As a drone's pumps empty its pesticide tank, up to 15 L/min of air must enter through each filler cap, yet liquid thrown about in flight must not get out. The cap has four 4 mm holes on a 26 mm circle, which open into a flat underside 80 mm across. A stem hangs from its centre with a groove 7.9 mm across and 1 mm wide, between beads of 9.4 mm. Design the moving part of this valve, which has to work without a spring and be changed by hand; two go on each drone, so 10,000 a year.

A thin rubber disc under the holes does the whole job. Suction bends its rim down and lets air past; liquid from below presses it flat and shuts the holes.

It is 38 mm across. The holes' outer edges lie on a 30 mm circle, so 4 mm of rubber seals beyond them. The 7.6 mm bore is slightly smaller than the stem's groove, grips it, and stretches over the bead when the disc is changed. A thickness of 1 mm fills the groove and bends easily.

The air needs little suction: 15 L/min through 50 mm² of holes moves at 5 m/s, which takes a few tens of pascals. Whether the disc opens evenly at that is to be tested.

FKM is chosen for the pesticide. A flat ring needs no mould, so it is cut from sheet with a steel-rule die.

The part in build123d (millimetres):

```python
"""Vent disc."""

from build123d import *

PLANES = {"x": (Plane.YZ, 1), "y": (Plane.XZ, -1), "z": (Plane.XY, 1)}


def disc(d, at=((0, 0),)):
    with BuildSketch() as s:
        with Locations(*at):
            Circle(d / 2)
    return s.sketch


def pad(sketch, start, end, along="z", draft=0, mode=Mode.ADD):
    """Extrudes a sketch from start to end; with draft it narrows on the way."""
    plane, sign = PLANES[along]
    way = plane.z_dir * sign * (1 if end > start else -1)
    faces = [f if f.normal_at().dot(way) > 0 else -f for f in (plane.offset(sign * start) * sketch).faces()]
    return extrude(faces, abs(end - start), taper=draft, mode=mode)


def pocket(sketch, start, end, along="z", draft=0):
    return pad(sketch, start, end, along, draft, Mode.SUBTRACT)


def ring(bore, outside, length):
    with BuildPart() as p:
        pad(disc(outside), 0, length)
        pocket(disc(bore), 0, length)
    return p.part


VENT_DISC = (7.6, 38, 1)

result = ring(*VENT_DISC)
```
